The camera of a small quadcopter is held by two upright plates, whose tabs drop into slots in the 2.5 mm bottom plate. Something has to close those slots from below and back up the plate's slotted nose, which takes knocks in landings.

From the aircraft's centre, with y negative toward the nose:
- slots 2.5 mm wide at x = ±10.75, from y = -78.5 to -72.5; the tabs end 0.1 mm above the plate's underside
- two M3 screws from below at (±15.5, -68.5), into standoffs above the plate
- a window in the bottom plate, 6 mm to each side, runs aft from y = -74 and stays open
- the part must not stand out beyond the bottom plate, which ends about 84 mm ahead and 20 mm to each side
- the ground is 10.5 mm below the plate

Yearly need: 3,000.

A flat doubler does both jobs. It lies against the underside of the bottom plate and is held by the two standoff screws that are there anyway, through 3.2 mm holes. It covers both slots, 0.1 mm below the tabs.

The front and sides follow the bottom plate's own edge, so nothing protrudes to catch in grass. The rear edge runs along y = -74 in the middle, which leaves the window open, and turns aft on each side to take in the slots and the screws.

It is routed from 2 mm phenolic laminate. That nearly doubles the 2.5 mm plate at its slots and leaves 8.5 mm above the ground. Both faces have a 0.4 mm chamfer round the outline.

The model, in CadQuery:

```python
"""Nose lip."""

from math import sin, tan
import cadquery as cq

LIP_T = 2
NOSE_POST = (15.5, -68.5)
M3_CLEAR = 3.2
PLATE_CHAMFER = 0.4  # round the outline, on both faces
NOSE_EDGE = [(0, -83, 12), (7.4, -80.4, 1.4), (9.8, -84, 1.2), (17, -81, 8), (20.6, -73, 8), (20, -65.5, 2)]
NOSE_LIP_EDGE = [*NOSE_EDGE, (12, -63, 3), (8, -74, 3), (0, -74, 0)]


def both(half):
    """A whole outline from its half at x >= 0."""
    whole = half + [(-x, y, r) for x, y, r in reversed(half) if x]
    return [(x, y, r) for x, y, r in whole if x or r]


def pair(x, y):
    return [(-x, y), (x, y)]


def rounded(corners):
    """A closed polygon whose corners (x, y, radius) are rounded."""
    turns = []
    for before, (x, y, r), after in zip(corners[-1:] + corners[:-1], corners, corners[1:] + corners[:1]):
        at = cq.Vector(x, y)
        a = (cq.Vector(*before[:2]) - at).normalized()
        b = (cq.Vector(*after[:2]) - at).normalized()
        half = a.getAngle(b) / 2
        middle = at + (a + b).normalized() * (r * (1 / sin(half) - 1))
        turns.append([(p.x, p.y) for p in (at + a * (r / tan(half)), middle, at + b * (r / tan(half)))])
    start, middle, end = turns[0]
    outline = cq.Workplane("XY").moveTo(*start).threePointArc(middle, end)
    for start, middle, end in turns[1:]:
        outline = outline.lineTo(*start).threePointArc(middle, end)
    return outline.close()


edge = NOSE_LIP_EDGE
post = NOSE_POST

plate = (
    rounded(both(edge))
    .extrude(LIP_T)
    .faces("<Z or >Z")
    .edges()
    .chamfer(PLATE_CHAMFER)
    .faces(">Z")
    .workplane(origin=(0, 0, 0))
    .pushPoints(pair(*post))
    .hole(M3_CLEAR)
)

result = plate
```
